- Needed: the cross piece of a sliding yoke, which passes the push of a crawler's recoil spring to the two cheeks that hold the idler wheel.
- All lengths run back from the wheel's axis; widths count from its mid-plane.
- The wheel's rim reaches back to 238 mm.
- The spring's adjuster ends in a flat face of 100 mm diameter at 305 mm. Two pegs stand forward from it by 60 mm: 29.6 mm thick in the centre, and 13.6 mm thick 38 mm to one side. The adjuster must not turn.
- The cheeks are 100 mm high steel bars, from 104 to 144 mm off the mid-plane on each side, to be welded on. Their rear ends are square and lie at 245 mm.
- Push: up to 117 kN.
- Dirt and shocks; 48 a year.

The piece is a short beam: the adjuster pushes in the middle and the cheeks hold the ends. With the welds centred 117 mm out, and the push spread over the adjuster's face, half the load bends it with 58.5 kN x 96 mm = 5.6 kNm. The weakest section is at the central hole, where 60 mm of the height is left. At 60 mm thick that gives 156 MPa, which S355 bears.

Those 60 mm fill the space from the adjuster's face to 245 mm, and leave 7 mm to the wheel's rim.

A sawn length of 90 x 60 bar does the job, with two drilled holes. The 30 mm hole centres the adjuster. The 14 mm hole beside it takes the second peg and stops it turning. Both go right through.

The bar is 260 mm long and 90 mm high, smaller than the cheeks all round, so each joint has a ledge for a fillet weld.

The model, in CadQuery:

```python
"""Yoke plate. x runs back, with the wheel's axis at x = -1015; y runs across from the wheel's mid-plane, and z up from the axis."""

import cadquery as cq

FORK_Y = (104, 144)
FORK_H = 100
YOKE_X = (-770, -710)
ADJUSTER_PEGS = ((30, 0), (14, 38))  # diameter and offset; the second keeps the adjuster from turning in the yoke


def make_yoke_plate():
    plate = (
        cq.Workplane("YZ", origin=(YOKE_X[0], 0, 0))
        .rect(2 * (FORK_Y[1] - 14), 2 * (FORK_H / 2 - 5))
        .extrude(YOKE_X[1] - YOKE_X[0])
    )
    for d, y in ADJUSTER_PEGS:
        peg = cq.Workplane("YZ", origin=(YOKE_X[0], y, 0)).circle(d / 2).extrude(YOKE_X[1] - YOKE_X[0])
        plate = plate.cut(peg)
    return plate


result = make_yoke_plate()
```
